Nine of these teeth, 40 degrees apart, form the stator of a servo motor, so we need 180,000 a year. Each is wound by itself with 36 turns of 1.02 x 0.68 mm flat wire, then the ring is closed and shrunk into an aluminium housing with a 56 H6 bore. It must stay tight at 125 °C. Inside turns a ten-pole rotor, 30 mm across and 63 mm long. A plastic bobbin half sits on each end of the tooth, located by two pegs 1.2 mm in diameter and 2 mm long, 25.6 mm from the motor's axis and 4 mm apart. At peak torque the field pulls each tooth sideways with 40 N at its tip.

Alternating flux calls for thin sheet: 180 stampings of 0.35 mm electrical steel, interlocked in the die to 63 mm.

The neck is 5.2 mm wide. Its flux splits both ways round the ring, so 2.6 mm of yoke is enough where two teeth meet. An 8 mm shoe spreads the field at the 30.8 mm bore, which leaves a 0.4 mm air gap. The 40 N hardly stresses the neck, at about 1 MPa.

A vee 0.3 mm high on one side fits a groove in the next tooth and locates the ring as it closes. The back is ground to 56.09 mm, which gives 0.068 to 0.100 mm of shrink. Aluminium outgrows steel by about 0.068 mm on this diameter at 125 °C, so the fit just lasts. Two 1.3 mm holes take the pegs.

The model, in build123d:

```python
"""Stator tooth."""

from math import cos, radians, tan
from build123d import *

STACK_L = 63
TEETH, STATOR_D, STATOR_BORE = 9, 56.09, 30.8  # shrink fit H6/u5: tight up to 125 C
TOOTH_W, SHOE_W, SHOE, YOKE = 5.2, 8, 16.3, 23.9
TONGUE_R, TONGUE_W, TONGUE_H = 26.75, 1.9, 0.3  # a shallow vee locates each tooth on the next
PEG_D = 1.2
PEG_R = 25.6
PEG_PITCH = 4
PITCH = 360 / TEETH


def outline(corners, plane=Plane.XY):
    """A polygon; a third number rounds its corner."""
    with BuildSketch(plane) as sketch:
        Polygon(*[c[:2] for c in corners], align=None)
        for x, y, r in (c for c in corners if len(c) == 3):
            fillet(sketch.vertices().sort_by_distance((x, y, 0))[0], r)
    return sketch.sketch


def slot_side(x, gap):
    """The y at x that stays a gap short of the slot's middle."""
    return x * tan(radians(PITCH / 2)) - gap / cos(radians(PITCH / 2))


outside = STATOR_D

vee = [(TONGUE_R - TONGUE_W / 2, 0), (TONGUE_R, TONGUE_H), (TONGUE_R + TONGUE_W / 2, 0), (outside, 0)]
groove, tongue = ([tuple(Vector(p).rotate(Axis.Z, side * PITCH / 2))[:2] for p in vee] for side in (-1, 1))
flank = [(0, SHOE_W / 2), (SHOE, SHOE_W / 2, 0.4), (SHOE, TOOTH_W / 2, 0.4), (YOKE, TOOTH_W / 2, 0.4), (YOKE, slot_side(YOKE, 0))]
with BuildPart() as part:
    with BuildSketch():
        add(outline([*[(x, -y, *r) for x, y, *r in flank], *groove, *tongue[::-1], *flank[::-1]]))
        Circle(outside / 2, mode=Mode.INTERSECT)
    extrude(amount=STACK_L)
    Hole(STATOR_BORE / 2)
    with Locations((PEG_R, 0)), GridLocations(0, PEG_PITCH, 1, 2):
        Hole(PEG_D / 2 + 0.05)

result = part.part
```
